This upright joins the base of a hand-cranked sausage stuffer to its gear housing, and carries half the pressing force.

Datum: the base's top, the upright's centre line, and its inner face.

- Base: two M10 bolts, 23 mm outward, 48 mm in front and behind.
- Canister mounts: M12 screws at heights 141 and 414, heads inside.
- Housing, against the inner face: M10 bolts at 511 and 611.
- Cover: M5 screws at the same two heights, 52 mm in front and behind.
- Two bush collars, 24 mm in diameter and 2 mm thick, stand out from the housing at height 574, 18 mm behind centre, and at 532.8 on centre. They should end flush outside.
- A 12 mm stud is welded inside, 47.6 mm behind centre at 138.5.
- Above 300 mm, and 30 mm or more from the bush centres, the crank leaves 30 mm of room outward.
- Load: 1.2 kN down on the lower mount at work, 4.9 kN at worst.
- Wet, washed daily. 3,000 a year.

The force runs straight up from the lower mount to the housing bolts, so a sheet in tension is enough. I use 2 mm stainless 304, which also makes the bush collars flush. Through the lower row of screw holes about 279 mm² is left, and 4.9 kN gives 18 MPa.

Stiffness needs more than flat sheet. The 130 mm web therefore has 19 mm flanges, turned outward so that the inner face stays flat for the housing and free for the canister. They stay within the crank's 30 mm.

A 41 mm tab is bent out at the foot for the base bolts. The web is cut away 5 mm high beside it, so the tab's bend does not run into those of the flanges. The collar holes are 24.4 mm, leaving 0.2 mm all round.

One laser blank and a press brake make it, with a 2 mm inside radius at every bend.

CAD program (CadQuery, mm):

```python
"""Right side."""

import math
import cadquery as cq

BASE_TOP = 38
PLATE_T = 2  # each inside bend radius is one thickness
HALF_SPAN, SIDE_W, SIDE_H, FLANGE, FLANGE_R = 84, 130, 630, 19, 15
TAB_L, TAB_R, RELIEF_H = 41, 6, 5
TAB_W = SIDE_W - 6 * PLATE_T
FOOT_BOLT_X = 107
FOOT_BOLT_Y = 48
BOLT_HOLE = 11
ROWS = (549, 649)
SCREW_Y = 52
SCREW_HOLE = 5.5
PIVOT_Z = 179
CATCH_Z = 452
MOUNT_HOLE = 12.5
RACK_PINION = (2.5, 10, 0.4, 31)
SLOW_PINION = (1.5, 11, 0.4, 20.6)
MAIN_GEAR = (1.5, 49, -0.4, 74.8)
RACK_FLAT = 7
RACK_M = RACK_PINION[0]
CENTRES = MAIN_GEAR[0] * (MAIN_GEAR[1] + SLOW_PINION[1]) / 2
FAST_Y, FAST_Z = RACK_FLAT + RACK_M * (RACK_PINION[1] / 2 + RACK_PINION[2] - 1), 612
SLOW_Z = FAST_Z - math.sqrt(CENTRES**2 - FAST_Y**2)
SHAFT_COLLAR = 24  # the bush's collar closes the hole in the side
COLLAR_PLAY = 0.4


def side_holes(shafts):
    """(y, height above the floor, diameter) of each hole in a side's web."""
    holes = [(0, z, MOUNT_HOLE) for z in (PIVOT_Z, CATCH_Z)] + [(0, z, BOLT_HOLE) for z in ROWS]
    holes += [(y, z, SCREW_HOLE) for z in ROWS for y in (-SCREW_Y, SCREW_Y)]
    return holes + [(y, z, SHAFT_COLLAR + COLLAR_PLAY) for y, z in ((FAST_Y, FAST_Z), (0, SLOW_Z))] * shafts


shafts = True

# web and flanges
channel_inside = (
    cq.Workplane("XY", origin=(PLATE_T, 0, 0))
    .box(FLANGE, SIDE_W - 2 * PLATE_T, SIDE_H, centered=(False, True, False))
    .edges("|Z and <X")
    .fillet(PLATE_T)
)
side = (
    cq.Workplane("XY")
    .box(FLANGE, SIDE_W, SIDE_H, centered=(False, True, False))
    .edges("|Z and <X")
    .fillet(2 * PLATE_T)
    .cut(channel_inside)
    .edges("|Y and >X and >Z")
    .fillet(FLANGE_R - 0.5)
)
relief = cq.Workplane("XY").box(4 * PLATE_T, TAB_W + 2 * PLATE_T, RELIEF_H, centered=(True, True, False))
side = side.cut(relief)

# foot tab
tab_inside = (
    cq.Workplane("XY", origin=(PLATE_T, 0, PLATE_T))
    .box(TAB_L, SIDE_W, RELIEF_H, centered=(False, True, False))
    .edges("|Y and <X and <Z")
    .fillet(PLATE_T)
)
foot_bolts = (
    cq.Workplane("XY")
    .pushPoints([(FOOT_BOLT_X - HALF_SPAN, y) for y in (-FOOT_BOLT_Y, FOOT_BOLT_Y)])
    .circle(BOLT_HOLE / 2)
    .extrude(PLATE_T)
)
tab = (
    cq.Workplane("XY")
    .box(TAB_L, TAB_W, RELIEF_H, centered=(False, True, False))
    .edges("|Y and <X and <Z")
    .fillet(2 * PLATE_T)
    .cut(tab_inside)
    .edges("|Z and >X")
    .fillet(TAB_R)
    .cut(foot_bolts)
)
side = side.union(tab)

# holes in the web
web_holes = cq.Workplane("YZ")
for y, z, d in side_holes(shafts):
    web_holes = web_holes.moveTo(y, z - BASE_TOP).circle(d / 2)
side = side.cut(web_holes.extrude(PLATE_T))

result = side
```
